This is the top of an open-bottomed box under a child's model oil pump. Datum: its middle; sizes in mm.

- Side walls: tabs 2.5 thick at y ±45.25, 10 long at x ±65 and 16 long at x 0, held without glue. End walls reach x ±82.75.
- Motor tower: locating tabs 4 x 2.5 at (-72.5, ±10.65), 2.3 screws 5.25 either side. The motor's 10 mm end bearing dips 0.5 into the deck at (-72.5, 0).
- Mast: gripped tabs 4 x 2.5 at x -18, -8 and 2, y ±10.25; 2.3 screws at x -13.25 and -2.75.
- Battery holder: 2.3 screws biting at (-32, -30) and (-32, 0).
- Sole plate: a second 2.5 ply against the deck's underside, x -48 to 8 and y -37 to 16. The mast's tabs and screws and the holder's screws go through both, in the same holes.
- Switch: cut-out 13.7 x 8.5 at (-47, 34), panel 2 to 3.
- Two 1.3 leads at (-54, 0).
- The deck is lowered over a cup 52.4 wide and 25 high at (47, -2), and stays 14.5 above its rim. A 5 mm hose hangs through the deck near (54, -1) to reach the cup, and the pumped water falls back into it from above.
- Room: 190 x 110.
- 20,000 a year.

Everything here is a hole in a flat plate, and the switch wants a panel of 2 to 3 mm, so I laser-cut it from 2.5 mm plywood.

At 170 x 99 mm it runs about 2 mm past the end walls and 3 mm past the side walls. The corners have 4 mm radii.

The fits differ by job. Slots for walls and mast are 0.1 mm smaller than their tabs, because they must grip without glue. The tower's slots are 0.3 mm larger, since its screws do the holding. Screws that pass through get 2.6 mm holes; the battery holder's cut their own thread in 1.8 mm ones.

The well lets the hose down to the cup and the water fall back. It is 66 mm across, centred at x 45. Seen from above, that leaves about 4 mm round the cup at the tightest point, and 7 mm of wood to the deck's end. A 15 mm hole clears the motor's bearing, and a 4 mm hole passes both leads.

The model, in build123d:

```python
"""Deck, top face up. The origin is the middle of its underside."""

from build123d import *

PLY = 2.5  # as gauged: each batch, 2.3 to 2.7 thick, is cut to its own figure, and a kit comes from one batch
GRIP = 0.1  # a slot is this much smaller than the tab that is pressed into it
SLOT_W = PLY - GRIP  # slots follow the sheet; the kerf and the screw holes never do
CUT_PLAY = 0.3  # of a cut hole round what only passes through it
SCREW_CLEAR, SCREW_PILOT = 2.6, 1.8
FOOT_TAB = 4  # one under a tower plate, three under a post
FOOT_PITCH = 10.5  # between the two screws of a foot
BASE_L = 170
BASE_W = 99
DECK_CORNER = 4
LONG_WALL_Y = BASE_W / 2 - 3 - PLY / 2
WALL_TAB, WALL_TAB_X, MID_TAB = 10, 65, 16
WELL_X, WELL_D = 45, 66
LEAD_HOLE_X, LEAD_HOLE_D = -54, 4
MOTOR_RELIEF = 15  # a hole under the motor, for its end bearing
SHAFT_X = -72.5
PIVOT_X = -8
PIVOT_RINGS = 3  # a side
PIVOT_PLAY = 0.5  # of the beam and its rings between the posts
POST_FOOT = 24
POST_GAP = (2 * PIVOT_RINGS + 1) * PLY + PIVOT_PLAY
POST_Y = (POST_GAP + PLY) / 2
POST_TAB_PITCH = (POST_FOOT - FOOT_TAB) / 2
BOX_T = 18.8
HOLDER_X, HOLDER_Y, HOLDER_PITCH = -32, -15, 30
SWITCH_AT = (-47, 34)
SWITCH_CUT_L = 13.5
SWITCH_CUT_W = 8.5
SWITCH_CUT_MORE = 0.2  # on the length, in a panel over 1.5 thick
SIDES = (-1, 1)
TOWER_Y = (BOX_T + PLY) / 2
TOWER_FEET = [(SHAFT_X, side * TOWER_Y) for side in SIDES]
POST_FEET = [(PIVOT_X, side * POST_Y) for side in SIDES]
TOWER_SCREWS, POST_SCREWS = ([(x + side * FOOT_PITCH / 2, y) for x, y in feet for side in SIDES] for feet in (TOWER_FEET, POST_FEET))
HOLDER_SCREWS = [(HOLDER_X, HOLDER_Y + side * HOLDER_PITCH / 2) for side in SIDES]


def shared_holes():
    """What passes through deck and sole plate alike: the posts' tabs and screws, and the holder's screws."""
    with BuildSketch() as holes:
        with Locations(*POST_FEET):
            with GridLocations(POST_TAB_PITCH, 0, 3, 1):
                Rectangle(FOOT_TAB - GRIP, SLOT_W)
        with Locations(*POST_SCREWS):
            Circle(SCREW_CLEAR / 2)
        with Locations(*HOLDER_SCREWS):
            Circle(SCREW_PILOT / 2)
    return holes.sketch


with BuildPart() as deck:
    with BuildSketch():
        RectangleRounded(BASE_L, BASE_W, DECK_CORNER)
        with Locations((WELL_X, 0)):
            Circle(WELL_D / 2, mode=Mode.SUBTRACT)
        with GridLocations(2 * WALL_TAB_X, 2 * LONG_WALL_Y, 2, 2):
            Rectangle(WALL_TAB - GRIP, SLOT_W, mode=Mode.SUBTRACT)
        with GridLocations(0, 2 * LONG_WALL_Y, 1, 2):
            Rectangle(MID_TAB - GRIP, SLOT_W, mode=Mode.SUBTRACT)
        with Locations(*TOWER_FEET):
            Rectangle(FOOT_TAB + CUT_PLAY, PLY + CUT_PLAY, mode=Mode.SUBTRACT)
        with Locations(*TOWER_SCREWS):
            Circle(SCREW_CLEAR / 2, mode=Mode.SUBTRACT)
        add(shared_holes(), mode=Mode.SUBTRACT)
        with Locations((LEAD_HOLE_X, 0)):
            Circle(LEAD_HOLE_D / 2, mode=Mode.SUBTRACT)
        with Locations((SHAFT_X, 0)):
            Circle(MOTOR_RELIEF / 2, mode=Mode.SUBTRACT)
        with Locations(SWITCH_AT):
            Rectangle(SWITCH_CUT_L + SWITCH_CUT_MORE, SWITCH_CUT_W, mode=Mode.SUBTRACT)
    extrude(amount=PLY)

result = deck.part
```
